Join a grease pump's housing to the wider tank above it, and let stiff grease slide down into the pump. The datum is the top face of the housing's neck.

- Neck: male thread 181 x 3, 13 mm long, top face from 172.8 to 181 mm in diameter, sealed by a 173 x 2 O-ring.
- A plate, 171.6 mm wide, lies flush with that face inside the neck and must be held down.
- Tank: female thread 221 x 3, 14 mm deep. It seats at +34, on a face out to 228 mm in diameter, with a 213 x 2 O-ring on the rim above the thread.
- A stirrer sweeps a radius of 79 mm from +12 and 94 mm from +34.
- Load: a full tank, about 13 kg, steadied higher up by a band.
- Outdoors, -20 to 60 °C, washed.
- Yearly need: 2,000.

Two large threads and a funnel in one piece suit a moulding, and glass-filled nylon carries the 13 kg and the weather. Two slides form the outside, and the core unscrews from the lower thread.

Inside, a lip reaches in to 80 mm radius. It overlaps the plate by 5.8 mm and holds it down. The O-ring's groove is 1.5 mm deep, so the 2 mm ring is pressed by 25%.

Above the lip the funnel opens from 80 to 106 mm radius, about 22° from level, and stays outside the stirrer's sweep. The outside follows it, with a waist of 83.6 mm radius, so most walls stay between 3.3 and 4.1 mm and cool evenly.

The upper thread stands on a spigot 14 mm high with a 4.1 mm wall, whose flat rim presses the tank's O-ring. A collar of 114 mm radius under it gives the tank its seat.

The part in CadQuery (millimetres):

```python
"""Adapter. z = 0 is its lower end, 13 mm below the top face of the housing's neck. NECK_Z, TOP_Z and SEAM_Z are heights in the whole pump."""

import cadquery as cq

NECK_THREAD = (181, 3)
TANK_THREAD = (221, 3)
WALL = 4
NECK_Z = 163
TOP_Z = 176
RING_R = 114
SPIGOT = 14
SEAM_Z = 210


def outline(points):
    """A closed face; a third number rounds that corner."""
    corners = [p[:2] for p in points]
    sketch = cq.Sketch().polygon([*corners, corners[0]])
    for x, y, *radius in points:
        if radius:
            sketch = sketch.vertices(cq.selectors.NearestToPointSelector((x, y, 0))).fillet(radius[0]).reset()
    return sketch


def turn(points):
    """Revolves (r, z) points about z."""
    return cq.Workplane("XZ").placeSketch(outline(points)).revolve(360, (0, 0, 0), (0, 1, 0))


THREAD_R = TANK_THREAD[0] / 2
RING_EDGE = 0.8
SPIGOT_WALL = 4.1


def seal_groove(r, z):
    """For a 2 mm O-ring on the rim of a spigot, whose thread has the radius r. The ring is stretched over the groove's inner wall, and stays there."""
    return [(r - 3.7, z), (r - 3.7, z + 1.5), (r - 1.1, z + 1.5), (r - 1.1, z), (r, z)]


def spigot(z):
    """The adapter's upper end, from under its collar to the inside of its funnel; z is the height of the tank's seat."""
    return [(RING_R - 4, z - 15, 2.5), (RING_R - 3.7, z - 5), (RING_R - 0.05, z - 3.8), (RING_R, z - RING_EDGE), (RING_R - RING_EDGE, z), (THREAD_R, z), (THREAD_R, z + SPIGOT),
            (THREAD_R - SPIGOT_WALL, z + SPIGOT), (THREAD_R - SPIGOT_WALL - 0.3, z - 12.3, 2)]


neck, top, seam = NECK_THREAD[0] / 2, TOP_Z - NECK_Z, SEAM_Z - NECK_Z
adapter = turn([(80, top), *seal_groove(neck, top), (neck, 0), (neck + WALL, 0), (neck + 3.7, top + 4.4, 5),
                (83.6, top + 4.6, 1), (83.6, top + 9, 1), *spigot(seam), (80.3, top + 11.5, 3)])

result = adapter
```
